One clear pane covers the whole face of a robot's head: display, black border, camera and microphones. Readers, children among them, tap on it all day.

- Head outline: 500 mm wide and 369 mm high, with round corners. The rear head shell begins 16.5 mm behind the face.
- A touch film, 430 × 252 × 0.4 mm, sticks to the pane's back. It works through up to 6 mm.
- Foam tape round the film, 431 × 253 mm inside, joins the pane to the bezel behind it.
- The display's glass is 10.2 mm behind the pane's front and must not be touched at a press of 10 N.
- A camera looks through, 148 mm above the display's centre, which lies 8.5 mm above the middle of the outline; film and tape are centred on the display too. Two microphones, 40 mm to either side of the camera, need open air.
- It must not splinter or scratch easily. 200 a year.

Glass would splinter, and acrylic cracks more easily under a blow, so I choose polycarbonate. It scratches, hence the hard coat. It is vacuum formed over a polished tool, since marks would show in front of the lit screen.

The thickness is 3 mm, half of what the film can sense through. Pressed with 10 N in the middle of the 431 × 253 mm field, a flat sheet on simple supports gives 0.016 × 10 × 253² / 6,100 = 1.7 mm. Between film and display glass are 6.8 mm, so they stay apart.

The middle is flat, so that the film can be rolled on without creases. Towards the outline the pane rolls back 16 mm, which stiffens it, hides the bezel's edge and leaves a narrow seam to the head shell.

Only the microphones get holes, 2 mm each. The camera looks through the clear sheet, which keeps dust and fingers off its lens.

CAD program (build123d, mm):

```python
"""Face pane."""

import math
from functools import cache
from itertools import accumulate
from build123d import *

WALL = 3
HEAD_OUTLINE = [(0, 176), (75, 175), (150, 171), (204, 165), (230, 154), (243, 130), (248, 70), (250, -10), (249, -75), (245, -120), (233, -150), (204, -167), (145, -180), (72, -189), (0, -193)]
FACE_DEPTH, FACE_FLAT = 16, (0.925, 0.91, 0)  # the flat as a share of the outline across and up, and its rise
BACK_FLAT = (0.66, 0.58, 18)
PANE_T = 3
DISPLAY_DEPTH = 44
HEAD_STANDOFF = 55
CAMERA_Y, MIC_X = 148, 40
PLATE_T = 4.76
FRAME_BACK = -DISPLAY_DEPTH - PLATE_T
HEAD_DEPTH = HEAD_STANDOFF + WALL - FRAME_BACK


def steps(first, last, count):
    return [first + (last - first) * k / count for k in range(count + 1)]


def loop(points, like=None):
    """A closed spline."""
    like = like or points
    knots = [0, *accumulate((b - a).length for a, b in zip(like, [*like[1:], like[0]]))]
    return Wire([Edge.make_spline(points, periodic=True, parameters=knots)])


def pillow(rim, flat, rim_z, flat_z, depth):
    """A solid that rolls from the outline rim over into the outline flat; it runs on past the rim, to be trimmed."""
    first, last = math.radians(20), math.radians(86)
    rings = []
    for s in steps(math.radians(-2), last, 8):
        across, up = (math.cos(first) - math.cos(s)) / (math.cos(first) - math.cos(last)), (math.sin(s) - math.sin(first)) / (math.sin(last) - math.sin(first))
        if s < first:
            across = (s - first) * math.sin(first) / (math.cos(first) - math.cos(last))
        rings.append([Vector(a[0] + (b[0] - a[0]) * across, a[1] + (b[1] - a[1]) * across, rim_z + (flat_z - rim_z) * up) for a, b in zip(rim, flat)])
    way, inner = math.copysign(1, flat_z - rim_z), []
    for i, ring in enumerate(rings):
        inner.append([])
        for k, point in enumerate(ring):
            normal = (ring[(k + 1) % len(ring)] - ring[k - 1]).cross(rings[min(i + 1, 8)][k] - rings[max(i - 1, 0)][k]).normalized()
            normal *= math.copysign(1, normal.Z * way)
            level = Vector(normal.X, normal.Y, 0)
            inner[-1].append(point - (level / level.dot(level) if i == 0 else Vector(0, 0, way) if i == 8 else normal) * depth)
    return Solid.make_loft([loop(ring, rings[0]) for ring in inner])


@cache
def head_body(front, depth):
    rim = [*HEAD_OUTLINE[:0:-1], *((-x, y) for x, y in HEAD_OUTLINE[:-1])]
    across, up, rise = FACE_FLAT if front else BACK_FLAT
    return pillow(rim, [(x * across, y * up + rise) for x, y in rim], -FACE_DEPTH, 0 if front else -HEAD_DEPTH, depth)


def box(low, high, mode=Mode.ADD):
    """A box from corner to corner, in the part that is being built."""
    with Locations(low):
        return Box(*(b - a for a, b in zip(low, high)), align=Align.MIN, mode=mode)


FACE_HOLES = [((0, CAMERA_Y), 6), ((-MIC_X, CAMERA_Y), 2), ((MIC_X, CAMERA_Y), 2)]  # camera and microphones
outer = 0
inner = PANE_T
holes = FACE_HOLES[1:]

with BuildPart() as layer:
    add(head_body(True, outer))
    box((-300, -300, -FACE_DEPTH), (300, 300, 10), Mode.INTERSECT)
    add(head_body(True, inner), mode=Mode.SUBTRACT)
    for at, size in holes:
        with Locations(at):
            Cylinder(size / 2, 12, mode=Mode.SUBTRACT)

result = layer.part
```
